An open-centred robot wheel, 29 mm wide, turns round this standing ring, which must leave an 82 mm hole to look through. Measured from the wheel's middle, outward positive, it carries a motor stator of 88.95 mm bore from −3 to 3, a 2.65 mm spacer on each side, and two 88.9 × 101.6 × 6.35 bearings out to ±12; a cover with an M88 × 0.75 thread clamps the stack from the inner side, and the wheel's rotating collar has a 105 mm bore outside the bearings. Inside, at the top, the ring lies on a saddle of 82 mm diameter with M3 threads at ±13.5° and ±6 mm, a 4 mm dowel at 5 mm and a way for two 2.4 mm leads at −4.3 mm; it carries up to 98 N and 3 N m, and 60 are made a year.

Between the 82 mm hole and the bearings' 88.9 mm bore only 3.4 mm of wall is left, so the ring is turned from 6061-T6 tube and every fastening has to lie within that wall.

The seat is one plain 88.87 mm cylinder. Bearings, spacers and stator slide on from the inner side and are bonded. They stop at a flange whose 93 mm land presses on the bearing's inner ring only. Beyond it the flange widens to 104 mm and leaves a 0.5 mm gap inside the collar, which keeps coarse dirt out; finer dirt is left to the bearings' own seals. At the other end stands the M88 × 0.75 thread, with a relief for the tool.

Four countersunk M3 screws hold the ring on its saddle. Their heads lie about 0.3 mm below the seat, so the stack slides over them. The dowel takes the motor's reaction: 3,000 / 41 = 73 N. The dowel, screw and 6.5 mm lead holes are drilled in a jig, the dowel's is then reamed to 4.02 mm, and the visible faces are painted.

The part in OpenSCAD (millimetres):

```openscad
// Inner ring.

$fn = 96;

WHEEL_W = 29;
RING_BORE = 82;
RING_FLANGE_D = 104;
WHEEL_BEARING = [88.9, 101.6, 6.35];  // bore, outside, width
WHEEL_BEARING_AT = 5.65;  // inner side of each
RING_THREAD = [88, 0.75];
SADDLE_SCREWS = [for (angle = [-13.5, 13.5], z = [-6, 6]) [angle, z]];  // radial, from the ring's top
SADDLE_DOWEL = [4, 10];
SADDLE_DOWEL_Z = 5;
LEAD_HOLE = 6.5;  // the motor's leads go in between the stator's stack and the inner bearing
LEAD_HOLE_Z = -4.3;
BOND = 0.03;
SLIP = 0.02;  // the dowel is pressed into the saddle; its hole in the ring is this much over it

HALF_W = WHEEL_W / 2;
BEARING_OUT = WHEEL_BEARING_AT + WHEEL_BEARING[2];
RING_LIP = [  // bears on a bearing's inner ring
    [93, BEARING_OUT],
    [93, BEARING_OUT + 0.5],
    [RING_FLANGE_D, BEARING_OUT + 0.5],
    [RING_FLANGE_D, HALF_W - 0.4],
    [RING_FLANGE_D - 0.8, HALF_W]
];
RING_RELIEF = [86.8, 1.3];
INNER_RING = [
    [RING_BORE + 0.8, -HALF_W],
    [RING_THREAD[0] - 1, -HALF_W],
    [RING_THREAD[0], 0.5 - HALF_W],
    [RING_THREAD[0], -BEARING_OUT],
    [RING_RELIEF[0], -BEARING_OUT],
    [RING_RELIEF[0], RING_RELIEF[1] - BEARING_OUT],
    [WHEEL_BEARING[0] - BOND, RING_RELIEF[1] - BEARING_OUT],
    [WHEEL_BEARING[0] - BOND, BEARING_OUT],
    each RING_LIP,
    [RING_BORE + 1.6, HALF_W],
    [RING_BORE, HALF_W - 0.8],
    [RING_BORE, 0.4 - HALF_W]
];
SADDLE_HOLE = [3.4, 7.4];  // and its countersink

seat = WHEEL_BEARING[0] / 2;

// Revolves a profile of [diameter, z] about Z.
module spun(profile) {
    rotate_extrude($fn = 288)
        polygon([for (p = profile) [p[0] / 2, p[1]]]);
}

// A place in a wheel that faces outward, at this angle from the ring's top.
module radial(r, angle = 0, z = 0) {
    rotate([0, 0, angle])
        translate([0, r, z])
            rotate([-90, 0, 0])
                children();
}

// A hole that runs down -Z; sink is the diameter of a 90 degree countersink.
module hole(d, depth, sink = 0) {
    translate([0, 0, -depth])
        cylinder(d = d, h = depth);
    if (sink > 0)
        translate([0, 0, -(sink - d) / 2])
            cylinder(d1 = d, d2 = sink, h = (sink - d) / 2);
}

difference() {
    spun(INNER_RING);
    for (at = SADDLE_SCREWS)
        radial(seat, at[0], at[1])
            hole(SADDLE_HOLE[0], 6, sink = SADDLE_HOLE[1]);
    radial(seat, z = SADDLE_DOWEL_Z)
        hole(SADDLE_DOWEL[0] + SLIP, 6);
    radial(seat, z = LEAD_HOLE_Z)
        hole(LEAD_HOLE, 6);
}
```
